Two depth cameras look forward and up from the nose of a cart, each turned 30 degrees inward. This part holds one camera above the floor sheet; the same part should serve both sides.

- Datum: the point on the floor straight below the middle of the camera's back.
- That middle is 40.7 mm up. The back leans so that the camera looks 25 degrees upward.
- The camera is 90 x 25 x 25 mm and 72 g, with two M3 threads in its back, 45 mm apart and 5 mm deep.
- Two M6 floor screws sit 25 mm behind the datum, 36 mm apart, and are driven from straight above.
- The view must not shift when the cart shakes.
- 120 a year.

Two angles are asked for, but only one needs to be in the part. The inward turn comes from where the floor's holes are put, so one symmetrical bracket serves left and right. The upward look is a single bend, with the leg leaning 25 degrees back over the foot.

Leaning back, the leg could cover the floor screws. The bend therefore sits 19 mm ahead of the datum, and the leg's top ends about 7 mm behind it, which leaves a key free access to the screws at 25 mm.

Aluminium sheet, 3 mm thick and 60 mm wide, is far stiffer than a 72 g camera needs, and holds the view steady. An M3 x 6 screw through it enters the camera by 3 mm and cannot bottom. The laser cuts the four holes, brushing takes off the edges, and the brake makes the bend.

The part in build123d (millimetres):

```python
"""Camera bracket. Its leg leans back by the camera's tilt"""

import math
from build123d import *

LENGTH = 825
END = LENGTH / 2
RECESS_Z0 = 228
CAMERA_YAW, CAMERA_TILT, CAMERA_X, CAMERA_Z = 30, 25, 387, 253
POD_FOOT_Y = 202
CAMERA_DEPTH = 29
CAMERA_HOLES = 45
FRAME = 3
FLOOR_Z = 200
CLEARANCE = {2.5: 2.9, 3: 3.4, 4: 4.5, 5: 5.5, 6: 6.6, 8: 9}
UP = (0, 0, 1)
DOWN = (0, 0, -1)
AFT = (1, 0, 0)
CUT = Mode.SUBTRACT
BOTH = (1, -1)


def at(x, y, z, way=UP):
    """A place whose z points along way; on an upright face its y points up."""
    return Plane((x, y, z), Vector(UP).cross(Vector(way)) if way[2] == 0 else (1, 0, 0), way).location


def on(bases, places):
    return [base * place for base in bases for place in places]


def spots(points, z=0, way=UP):
    return [at(x, y, z, way) for x, y in points]


def tan(degrees):
    return math.tan(math.radians(degrees))


HALF_TURN = Rot(0, 0, 180)


def pod_face(s):
    """The middle of the window in a camera's cover (its pod), z along the camera's view. It is drawn at the cart's rear; HALF_TURN takes it to the nose."""
    y = POD_FOOT_Y + (CAMERA_Z - RECESS_Z0) * POD_SHEAR - (END - CAMERA_X) / tan(CAMERA_YAW)
    return Pos(CAMERA_X, s * y, CAMERA_Z) * Rot(0, 0, -s * CAMERA_YAW) * Rot(0, -CAMERA_TILT, 0) * at(0, 0, 0, AFT)


POD_SHEAR = tan(CAMERA_TILT) / math.sin(math.radians(CAMERA_YAW))
CAMERA_BACKS = [HALF_TURN * pod_face(s) * Pos(0, 0, -CAMERA_DEPTH) for s in BOTH]
CAMERA_BRACKETS = [Pos(back.position.X, back.position.Y, FLOOR_Z) * Rot(0, 0, 180 - s * CAMERA_YAW) for back, s in zip(CAMERA_BACKS, BOTH)]
CAMERA_RISE = CAMERA_BACKS[0].position.Z - FLOOR_Z
CAMERA_SCREWS = on(CAMERA_BACKS, spots([(s * CAMERA_HOLES / 2, 0) for s in BOTH], -FRAME, DOWN))
BRACKET_SPOTS = spots([(-25, s * 18) for s in BOTH], FRAME)


def bent(points, t, r=None):
    """The section of a bent sheet. The points are the sharp corners of one face, the metal lies to their left, and r is the inside radius."""
    r, points = r or t, [Vector(*p) for p in points]
    ways = [(b - a).normalized() for a, b in zip(points, points[1:])]
    left = [Vector(-w.Y, w.X) for w in ways]
    edges = [Edge.make_line(p, p + n * t) for p, n in ((points[0], left[0]), (points[-1], left[-1]))]
    for offset in (0, t):
        last = points[0] + left[0] * offset
        for k, corner in enumerate(points[1:-1]):
            turn = math.atan2(ways[k].cross(ways[k + 1]).Z, ways[k].dot(ways[k + 1]))
            reach = r + t if turn > 0 else -r
            centre = corner - ways[k] * abs(reach * math.tan(turn / 2)) + left[k] * reach
            arc = [centre + n * (offset - reach) for n in (left[k], (left[k] + left[k + 1]).normalized(), left[k + 1])]
            edges += [Edge.make_line(last, arc[0]), Edge.make_three_point_arc(*arc)]
            last = arc[2]
        edges.append(Edge.make_line(last, points[-1] + left[-1] * offset))
    return Face(Wire.combine(edges)[0])


def prism(sketch, axis, a, b, mode=Mode.ADD):
    """Extrudes from a to b along an axis; the sketch is drawn in (y, z), (x, z) or (x, y)."""
    a, b = sorted((a, b))
    plane = {"x": Plane.YZ.offset(a), "y": Plane.XZ.offset(-b), "z": Plane.XY.offset(a)}[axis]
    extrude(sketch.moved(plane.location), b - a, dir=plane.z_dir, mode=mode)


def holes(places, d, depth=16):
    with Locations(*places):
        Cylinder(d / 2, depth, align=(Align.CENTER, Align.CENTER, Align.MAX), mode=CUT)


with BuildPart() as part:
    prism(bent([(-35, 0), (CAMERA_RISE * tan(CAMERA_TILT), 0), (-10 * tan(CAMERA_TILT), CAMERA_RISE + 10)], FRAME, 4), "y", -30, 30)
    holes(BRACKET_SPOTS, CLEARANCE[6], FRAME)
    holes([CAMERA_BRACKETS[0].inverse() * screw for screw in CAMERA_SCREWS[:2]], CLEARANCE[3], FRAME + 1)

result = part.part
```
